Our service stair needs two side beams, each 6,429 mm long on its centre line. Our stock comes in 6 m lengths, so each beam is made of two lengths. Yours is the lower one, and where the joint falls is up to you.

The stair rises at 44.4°. At the bottom the beam stands on a flat steel plate on the floor. The 870 mm wide steps lie on top of both beams, whose outer sides are flush with the steps' ends. The upper end hangs from a landing 4,590 mm away horizontally.

Each beam bears its half of the stair's weight, 2.7 kN spread evenly, and a person of 1,500 N anywhere. It stands indoors. 48 lower lengths a year.

I choose rectangular tube, 100 x 80 x 6 mm in S355, with the 100 mm side upright to the slope. The person at mid-span gives 1.72 kN m and the stair's weight 1.55. On a section modulus of 53,000 mm³ that is 62 MPa. The person bends one beam by about 11 mm. The 80 mm width gives the steps a broad seat to weld to.

The joint should stay away from the middle, where the bending is greatest. I put it a quarter of the way up, so this length is 1,607 mm and the other fits a 6 m bar. Bending there is three quarters of the mid-span value.

The foot is mitred on the saw to lie flat on the floor plate, which spreads the cut over about 143 mm. The upper end stays square for a plain butt weld.

The part in FreeCAD (millimetres):

```python
"""Lower stringer."""

import math
import FreeCAD as App
import Part
from FreeCAD import Vector

T3 = 3.04
T6 = 6.35
BEND = {T3: 3.8}  # inside bend radii
STRINGER = (100, 80, 6, 9)  # w, h, wall, r
SILL = (40, 80, 3, 5)
STEPS, RISE, GOING = 23, 204, 208
STAIR_X = 1584
STAIR_Z = T6 + SILL[1]
SLOPE = math.atan2(RISE, GOING)
STAIR_END = STAIR_X + STEPS * GOING + T3
CLIMB, ABOVE = Vector(math.cos(SLOPE), 0, math.sin(SLOPE)), Vector(-math.sin(SLOPE), 0, math.cos(SLOPE))
HEEL = BEND[T3] + T3  # each step lies on the stringers with the outside of its fold
UNDER_HEEL = Vector(STAIR_X + GOING + T3 - HEEL, 0, STAIR_Z + HEEL) - ABOVE * (HEEL + STRINGER[0] / 2)
STRINGER_START = UNDER_HEEL - CLIMB * ((UNDER_HEEL.z - T6) / CLIMB.z)
STRINGER_L = [share * (STAIR_END - STRINGER_START.x) / CLIMB.x for share in (0.25, 0.75)]  # spliced where the moment is low
w, h, wall, r = STRINGER
length = STRINGER_L[0]
start = SLOPE - math.pi / 2
end = 0


def rounded_bar(width, height, radius):
    """Bar along z with rounded corners, longer than the stringer at both ends."""
    bar = Part.makeBox(width, height, length + 2 * w, Vector(-width / 2, -height / 2, -w))
    return bar.makeFillet(radius, [e for e in bar.Edges if e.BoundBox.ZLength > 1])


tube = rounded_bar(w, h, r).cut(rounded_bar(w - 2 * wall, h - 2 * wall, r - wall))

# side view between the two end cuts, wider than the tube
side = Part.makePolygon([
    Vector(-w, -h, -w * math.tan(start)),
    Vector(w, -h, w * math.tan(start)),
    Vector(w, -h, length + w * math.tan(end)),
    Vector(-w, -h, length - w * math.tan(end)),
    Vector(-w, -h, -w * math.tan(start)),
])
between = Part.Face(side).extrude(Vector(0, 2 * h, 0))

result = tube.common(between)
Part.show(result)
```
